We need 1.35 million sheets a year, 450 in each stator of a six-pole servo motor. They form a stack 225 mm long, skewed by one slot pitch.

The stack is held in an aluminium housing with a 120.0 bore that runs near 85 °C, and must resist 36 N m. A 4 mm key pin reaches in from the housing to 57.5 mm from the axis, 221.5 mm behind the front of the stack. Halfway along the stack, a tooth must lie in line with it. The rotor inside is 74.8 across and gives 0.31 T in the gap, cold.

The winding has 18 coils in two layers, each spanning three slots, with 16 turns of three 0.95 mm wires. Slot liners are 0.25 thick and wedges 1.1. Wires are laid in from the bore. At 2,000 rpm the flux alternates at 100 Hz.

Alternating flux calls for thin electrical steel, and this number of sheets for a progressive die. I take M400-50A, 0.5 mm thick.

The outside is 120.18 ±0.055, which gives the shrink fit. Hot aluminium gives up part of that grip, so a rim groove 4.15 wide takes the key pin. It also guides the sheets on the skewing fixture.

A bore of 76 leaves 0.6 mm to the rotor. The 18 teeth are parallel, 4 mm wide. Each gathers the flux of 13.3 mm of bore, so it carries 0.31 x 13.3 / 4 = 1.0 T, with room for the winding's own field.

Each slot has about 172 mm², for 68 mm² of copper plus enamel, liner and wedge. The 2.6 mm mouth passes a 0.95 mm wire easily. Behind the slots 6.6 mm of iron remains, and 4 mm under the groove.

CAD program (build123d, mm):

```python
"""Stator lamination, with a slot on X. A name that ends in _Z is a distance behind the face of the motor's front flange."""

from math import radians, sin, tan
from build123d import *

CAST_DRAFT = 2
BORE_D = 120
SHEET_T, SHEETS, STACK_Z = 0.5, 450, 51.5
STACK_L = SHEETS * SHEET_T
SHRINK_FIT = 0.18
STATOR_D, STATOR_BORE = BORE_D + SHRINK_FIT, 76
SLOTS = 18
TOOTH_W = 4
SLOT_MOUTH = 2.6
SLOT_R0, SLOT_R1 = 39.4, 53.5
SLOT_PITCH = 360 / SLOTS
SKEW = SLOT_PITCH / STACK_L  # degrees a millimetre: one slot pitch over the stack
FIRST_SLOT = 70  # the angle of the first slot at the front of the stack, with the key pin at 90; at the stack's middle, a tooth then lies in line with the pin
KEY_PIN_Z = 273
RIM_GROOVE_W, RIM_GROOVE_R = 4.15, 57.5
RIM_GROOVE_ANGLE = 90 - FIRST_SLOT - (KEY_PIN_Z - STACK_Z) * SKEW


def lean(height, draft=CAST_DRAFT):
    return height * tan(radians(draft))


def slot_sketch(r0, r1, inset=0):
    """What lies between two parallel-sided teeth and two radii, for the slot on X."""
    apex, far = (TOOTH_W / 2 + inset) / sin(radians(SLOT_PITCH / 2)), STATOR_D / 2
    with BuildSketch() as slot:
        Circle(r1)
        Circle(r0, mode=Mode.SUBTRACT)
        Polygon((apex, 0), (far, -lean(far - apex, SLOT_PITCH / 2)), (far, lean(far - apex, SLOT_PITCH / 2)), align=None, mode=Mode.INTERSECT)
    return slot.sketch


def rim_groove():
    """It guides the sheets on the skewing fixture, and takes the key pin."""
    with BuildSketch() as groove:
        with Locations(Rot(0, 0, RIM_GROOVE_ANGLE) * Pos(RIM_GROOVE_R, 0)):
            RectangleRounded(STATOR_D / 2 - RIM_GROOVE_R + 0.5, RIM_GROOVE_W, SHEET_T / 2, align=(Align.MIN, Align.CENTER))
    return groove.sketch


with BuildPart() as lamination:
    with BuildSketch():
        Circle(STATOR_D / 2)
        Circle(STATOR_BORE / 2, mode=Mode.SUBTRACT)
        with PolarLocations(0, SLOTS):
            add(slot_sketch(SLOT_R0, SLOT_R1), mode=Mode.SUBTRACT)
        with PolarLocations(SLOT_R0, SLOTS):
            Rectangle(4 * (SLOT_R0 - STATOR_BORE / 2), SLOT_MOUTH, mode=Mode.SUBTRACT)
        add(rim_groove(), mode=Mode.SUBTRACT)
    extrude(amount=SHEET_T)

result = lamination.part
```
